- Top of a disinfection robot's cabinet, 890 × 580 mm with corner radii of 30. Wiped daily with disinfectant, and lit by stray UV-C.
- Datum: the middle; x to the rear.
- Frame: 30 mm rails along all edges. M4 nuts at x −370, 0 and 370, y ±273.5, with half a millimetre of scatter.
- An arm's foot, 188 across, passes through at (−300, 0); the gap will be sealed. It stands on a plate that lies against the lid's underside, from x −413 to −93 and y ±130.
- Glands screwed into that plate: M16 at (−188, 110), M20 at (−196, −72).
- Antenna with a 22 mm stud at (−315, 198); it needs a metal surface round it.
- Stop button's seat at (−315, −198): contacts within a 43 mm circle, two 2.9 mm screws from below at (±23, ±23) on one diagonal.
- A hand leaning with 100 N may dent it by 3 mm, and it must spring back.
- 50 a year.

Paint would suffer from both disinfectant and UV-C, so I leave the metal bare: 304 stainless sheet, laser-cut and polished. It serves as the antenna's ground plane as well.

The largest free field lies behind the arm's plate, about 510 mm square. With 2 mm of steel, 100 N in its middle bend it by 0.0116 × 100 × 510² / 141,000 = 2.1 mm, if all four edges are supported. The plate supports only half of the front edge, so it will be somewhat more, and the 3 mm limit has to be tested. The sheet stays flat, with no folded rim, because the rails carry it all round.

The hole for the foot is 190 mm, which leaves a 1 mm gap for sealant. The arm doesn't load the lid at all. The gland holes are 17.5 and 21.5 mm, so the threads pass freely into the plate below. Six 5.5 mm holes let M4 screws find their nuts in a welded frame. The stop button gets a 48 mm opening and two 3.4 mm holes beside it.

CAD program (CadQuery, mm):

```python
"""Lid. x and y count from its middle, z from the floor: the underside lies at 643."""

import cadquery as cq

CLEAR = {2: 2.4, 3: 3.4, 4: 4.5, 5: 5.5, 6: 6.6, 8: 9, 10: 11}
ARM_X = -300
FOOT_D = 188
FOOT_SOCKET = (86, 24)
ARM_PLUG = (20, 26, 45)
LID_GLAND = (20, 9, 25, 26, 13)
LENGTH = 890
WIDTH = 580
FRAME_HOLE = 5.5
TUBE = 30
LID_Z = 643
LID_T = 2
SKIN_T = 1.5
SKIN_R = 30
STOP_AT = (-315, -198)
STOP_WELL = 48
PANEL_HOLE = 22.3
ANTENNA_AT = (STOP_AT[0], -STOP_AT[1])
INSIDE_W = WIDTH - 2 * SKIN_T
LID_SCREWS = (-370, 0, 370)
ARM_CABLE, LAMP_CABLE = (ARM_X + FOOT_SOCKET[0] + ARM_PLUG[1], 110), (-196, -72)


def lid_screws():
    return [(x, way * (INSIDE_W - TUBE) / 2) for x in LID_SCREWS for way in (-1, 1)]


def collar_screws():
    return [(STOP_AT[0] + way * 23, STOP_AT[1] + way * 23) for way in (-1, 1)]


lid = (
    cq.Workplane("XY", origin=(0, 0, LID_Z))
    .rect(LENGTH, WIDTH)
    .extrude(LID_T)
    .edges("|Z")
    .fillet(SKIN_R)
    .faces(">Z")
    .workplane(origin=(0, 0, LID_Z + LID_T))
    # the foot stands on the arm plate; sealant fills the gap round it
    .pushPoints([(ARM_X, 0)])
    .hole(FOOT_D + 2)
    .pushPoints([ARM_CABLE])
    .hole(17.5)
    .pushPoints([ANTENNA_AT])
    .hole(PANEL_HOLE)
    .pushPoints([LAMP_CABLE])
    .hole(LID_GLAND[0] + 1.5)
    .pushPoints([STOP_AT])
    .hole(STOP_WELL)
    .pushPoints(lid_screws())
    .hole(FRAME_HOLE)
    .pushPoints(collar_screws())
    .hole(CLEAR[3])
)

result = lid
```
